- Transfers power from motor to brush roller in a floor robot, as the middle gear of a two-stage reduction: 40:12, then 33:19.
- It turns freely on a fixed 2 mm steel pin, between bosses at levels 2.3 and 11.7 mm.
- Motor pinion: 12 teeth, module 0.7, profile shift +0.3, acetal, 18.2 mm away, level 2.7 to 6.9.
- Roller gear: 33 teeth, module 0.8, no shift, acetal, 20.8 mm away on the other side, level 7 to 11.5.
- The roller turns at 1,200 rpm and takes 0.3 N·m at a jam.
- Runs for two hours at a time in a greased, closed box.
- 100,000 a year.

At 1,200 × 33/19 = 2,080 rpm for hours, wear matters more than strength. Both partners are acetal, so this gear is PA6. A jam puts 0.3/0.0132 = 23 N on the small teeth and 12 N on the large ones.

The 40-tooth wheel has a shift of −0.3 to match the motor pinion. The 19-tooth pinion needs none, since undercut at 20° starts below about 17 teeth.

A solid 19-tooth pinion would be 5.5 mm thick round its bore and would sink as it cools, pulling the teeth out of round. A ring-shaped recess from its end therefore leaves a toothed sleeve and a slim hub round the pin, each about 1.6 to 1.8 mm thick. The wheel has a similar recess, but from its back, 2.4 mm deep from radius 6.5 to 11.3 mm. Opened toward the pinion, it could start only outside the small teeth, and would leave a ring 4 mm thick between the two recesses, which would still sink and pull the small teeth out of round at their foot. From the back, it leaves the sleeve's foot and the web 1.6 mm thick.

The two recesses open toward opposite ends, and a simple injection mould draws both. It is fed at the wheel's back, clear of the teeth. The bore is 2.15 mm.

The model, in CadQuery:

```python
"""Roller idler."""

from math import acos, cos, degrees, pi, radians, sin, tan
import cadquery as cq

THIN = 1.6

SHIFT, BACKLASH = 0.3, 0.12
GEAR_PIN = 2
ROLLER_STAGES = [(0.7, 12, 40), (0.8, 19, 33)]
BOX_LEVELS = [(2.5, 6.5), (7, 11.5)]


def polar(radius, angle):
    return radius * cos(radians(angle)), radius * sin(radians(angle))


def turned(*profile):
    """Revolves a profile (radius, z) about the Z axis."""
    return cq.Workplane("XZ").polyline(profile).close().revolve(360, (0, 0, 0), (0, 1, 0))


def teeth(module, count, shift, pinion, z0, z1):
    """Involute spur teeth at 20 degrees. A pinion has a tooth toward -X, a wheel a gap toward +X."""
    pitch, angle = module * count / 2, radians(20)
    base, tip, root = pitch * cos(angle), pitch + module * (1 + shift), pitch - module * (1.25 - shift)
    middle = (base + tip) / 2

    def involute(a):
        return tan(a) - a

    def half(r):
        return degrees((pi / 2 + 2 * shift * tan(angle) - BACKLASH) / count + involute(angle) - involute(acos(min(base / r, 1))))

    first = 180 if pinion else 180 / count
    gear = cq.Workplane("XY", origin=(0, 0, z0)).moveTo(*polar(root, first - half(base)))
    for k in range(count):
        a = first + 360 * k / count
        if k > 0:
            gear = gear.lineTo(*polar(root, a - half(base)))
        gear = (
            gear.lineTo(*polar(base, a - half(base)))
            .threePointArc(polar(middle, a - half(middle)), polar(tip, a - half(tip)))
            .lineTo(*polar(tip, a + half(tip)))
            .threePointArc(polar(middle, a + half(middle)), polar(base, a + half(base)))
            .lineTo(*polar(root, a + half(base)))
        )
    return gear.close().extrude(z1 - z0)


def cluster(driven, driving, low, high, shift=SHIFT):
    """A wheel with the next stage's pinion on it, running on a pin."""
    gear = teeth(driven[0], driven[2], -SHIFT, False, *low)
    root, foot = driven[0] * (driven[2] / 2 - 1.25 - SHIFT), driving[0] * (driving[1] / 2 - 1.25 + shift) - 0.1
    # open at the back, so that no thick ring is left at the pinion's foot
    gear = gear.cut(turned((foot, low[0]), (foot + 0.1, low[1] - THIN), (root - 1.7, low[1] - THIN), (root - 1.6, low[0])))
    gear = gear.union(teeth(driving[0], driving[1], shift, True, low[1], high[1]))
    gear = gear.cut(turned((2.8, high[1]), (2.9, low[0] + THIN), (4.9, low[0] + THIN), (5, high[1])))
    bore = cq.Workplane("XY", origin=(0, 0, low[0])).circle((GEAR_PIN + 0.15) / 2).extrude(high[1] - low[0])
    return gear.cut(bore)


result = cluster(*ROLLER_STAGES, *BOX_LEVELS, shift=0)
```
